- Closes a small swivelling wheel housing from below and keeps hair out of its gear. Used on dusty indoor floors.
- Datum: swivel axis Z crosses axle axis Y; floor at z -7.5 or slightly lower, mm. Stay at least 1 above the floor.
- It turns in a round well, 24.8 diameter at z 0 and slightly wider below.
- Upper half, rim 24.2 diameter, meets it at z 0. It has sockets 4.1 diameter and 0.8 deep at x ±8.3, with pilot holes behind for 2 x 6 tapping screws, heads 3.8 x 1.66, driven from below.
- Axle: steel, 1.5 diameter, 19 long, trapped between the halves.
- Tyres: 15.4 diameter, 2.8 wide, hubs 3.4 wide, at y ±6.1.
- Gear on the axle: 9 diameter, from y -3.1 to -1.3. Its hub, up to 3.6 diameter, runs from y -3.25 to 3.2; bearing walls in both halves, from y ±3.3 to ±4.3, hold it endways.
- The upper half takes the weight; this one holds the axle when the toy is lifted.
- Yearly need: 100,000.

The job is to leave as little open as possible while two tyres and a gear hang lower than the housing wants to. I make it a shallow acetal cup, 4.5 mm deep with a 1.2 mm floor, as it forms the lower half of the axle's bearings.

Only the tyres pass through. Their slots clear them by 0.6 mm at the ends. The gear reaches z -4.5, level with the cup's underside, so it gets a closed pan instead of a third slot: 0.5 mm of gap, though only 0.15 mm at the gear's back, and 0.8 mm of wall. The pan is the lowest point, at z -5.8, at least 1.7 mm off the floor.

Two 4 mm spigots, 0.7 mm high, line up the halves so that the split 1.6 mm bearings match. They end 0.1 mm short of the bottoms of their sockets; at the sockets' full depth of 0.8 mm, one moulded a little tall would hold the halves apart. The screws run through the same spigots in 2.2 mm holes, with 4.2 mm counterbores that sink the heads. The wheel slots are openings straight through the floor, formed where core and cavity meet, so the mould needs no slides.

The model, in CadQuery:

```python
"""Carrier bottom. It shuts the gears in; only the wheels pass through it."""

import math
import cadquery as cq

DRAFT = 1.0
RIB_DRAFT = 0.6
WALL, RIB, PLAY = 1.2, 1.1, 0.1
CLEARANCE = 2.2
COUNTERBORE = 4.2
SHAFT_D = 1.5
GEAR_PLAY = 0.05  # radial play and end float of all that holds teeth in mesh
RUNNING = SHAFT_D + 2 * GEAR_PLAY
MODULE = 0.4
FIRST_CROWN_TEETH = 24
AXLE_CROWN_TEETH = 18
CROWN_TIPS = (1.34, 1.4)
CROWN_RIM = 0.1
CROWN_FACE = {FIRST_CROWN_TEETH: 1.1, AXLE_CROWN_TEETH: 0.9}
AXLE_Z = 7.5
AXLE_L = 19
CARRIER_D = 24.2
CARRIER_LOW = 3
CARRIER_SCREW_X = 8.3
SPIGOT_D = 4
SPIGOT_H = 0.7  # 0.1 less than the sockets' depth, so that the halves close
PAN_WALL = 0.8
PAN_GAP = 0.5
GATE_FLAT_X = CARRIER_D / 2 - 0.5  # a flat on the rim keeps the gates' vestiges clear of the well
BEARING_Y = 3.3
BEARING_W = 1
WHEEL_Y = 6.1
WHEEL_HUB_L = 3.4
WHEEL_D = 15
RIM_D = 12
TYRE_STRETCH = 0.5  # the tyre is moulded, and drawn, so much smaller than its rim
TYRE_FITTED_D = math.sqrt(WHEEL_D ** 2 + RIM_D ** 2 - (RIM_D - TYRE_STRETCH) ** 2)  # 15.4


def tan(degrees):
    return math.tan(math.radians(degrees))


def block(x0, x1, y0, y1, z0, z1, draft, r=0.0):
    """The rectangle at z1, growing toward z0 by the draft."""

    def section(grow):
        sketch = cq.Sketch().rect(abs(x1 - x0) + 2 * grow, abs(y1 - y0) + 2 * grow)
        return sketch.vertices().fillet(r + grow) if r else sketch

    base = section(tan(draft) * abs(z1 - z0))
    end = section(0).moved(cq.Location(cq.Vector(0, 0, z1 - z0)))
    return (
        cq.Workplane("XY", origin=((x0 + x1) / 2, (y0 + y1) / 2, z0))
        .placeSketch(base, end)
        .loft(ruled=True)
    )


def cone(x, z0, z1, r0, r1):
    return cq.Workplane(obj=cq.Solid.makeCone(r0, r1, z1 - z0, cq.Vector(x, 0, z0), cq.Vector(0, 0, 1)))


def crown_radii(teeth):
    inner = MODULE * teeth / 2 * 0.97
    return inner, inner + CROWN_FACE[teeth]


def carrier_half(low):
    """A cup from the axle's plane (z = 0) to low, with two bearing walls, two outer bearings, two bosses and a flat for its gate."""
    outer, floor = WHEEL_Y + WHEEL_HUB_L / 2 + PLAY, low + WALL
    cup_r, cavity_r = CARRIER_D / 2, CARRIER_D / 2 - RIB
    cavity = cone(0, floor, 0, cavity_r + tan(DRAFT) * floor, cavity_r)
    for s in (1, -1):
        cavity = (
            cavity
            .cut(block(-14, 14, s * BEARING_Y, s * (BEARING_Y + BEARING_W), floor, 0, RIB_DRAFT))
            .cut(block(-1.8, 1.8, s * outer, s * 14, floor, 0, RIB_DRAFT))
            .cut(block(s * (CARRIER_SCREW_X - 3.1), s * 16, -BEARING_Y - 0.5, BEARING_Y + 0.5, floor, 0, DRAFT, 3))
        )
    axle_bore = cq.Workplane("XZ").circle(RUNNING / 2).extrude(AXLE_L / 2 + 0.3, both=True)
    return (
        cone(0, low, 0, cup_r + tan(DRAFT) * low, cup_r)
        .cut(cavity)
        .intersect(block(-14, GATE_FLAT_X + tan(DRAFT) * low, -14, 14, 0, low, DRAFT))
        .cut(axle_bore)
    )


def crown_pan(wall=0.0):
    """The trough in the carrier's floor that the axle crown dips into."""
    r = crown_radii(AXLE_CROWN_TEETH)[1] + CROWN_RIM + PAN_GAP + wall
    near, far = CROWN_TIPS[0] - PAN_GAP - wall, BEARING_Y - GEAR_PLAY + wall
    below = cq.Workplane("XY", origin=(0, 0, CARRIER_LOW + WALL - AXLE_Z)).rect(2 * r, 2 * r).extrude(-r)
    return cq.Workplane("XZ", origin=(0, -near, 0)).circle(r).extrude(far - near).intersect(below)


def wheel_slots(low):
    """They clear the fitted tyres by 0.6 at the ends and 0.35 at the sides."""
    half = math.sqrt((TYRE_FITTED_D / 2 + 0.6) ** 2 - (low + WALL) ** 2)
    inner, outer = BEARING_Y + BEARING_W + GEAR_PLAY, WHEEL_Y + WHEEL_HUB_L / 2 + GEAR_PLAY
    middle = (inner + outer) / 2
    return (
        cq.Workplane("XY", origin=(0, 0, low))
        .pushPoints([(0, middle), (0, -middle)])
        .rect(2 * half, outer - inner)
        .extrude(WALL)
        .edges("|Z")
        .fillet(1)
    )


low = CARRIER_LOW - AXLE_Z
carrier = carrier_half(low).union(crown_pan(PAN_WALL))
for x in (CARRIER_SCREW_X, -CARRIER_SCREW_X):
    spigot = cq.Workplane("XY", origin=(x, 0, 0)).circle(SPIGOT_D / 2).extrude(SPIGOT_H).faces(">Z").edges().chamfer(0.1)
    counterbore = cone(x, low, -WALL, COUNTERBORE / 2 + tan(DRAFT) * (-WALL - low), COUNTERBORE / 2)
    clearance = cq.Workplane("XY", origin=(x, 0, low)).circle(CLEARANCE / 2).extrude(SPIGOT_H - low)
    carrier = carrier.union(spigot).cut(counterbore).cut(clearance)

result = carrier.cut(wheel_slots(low)).cut(crown_pan())
```
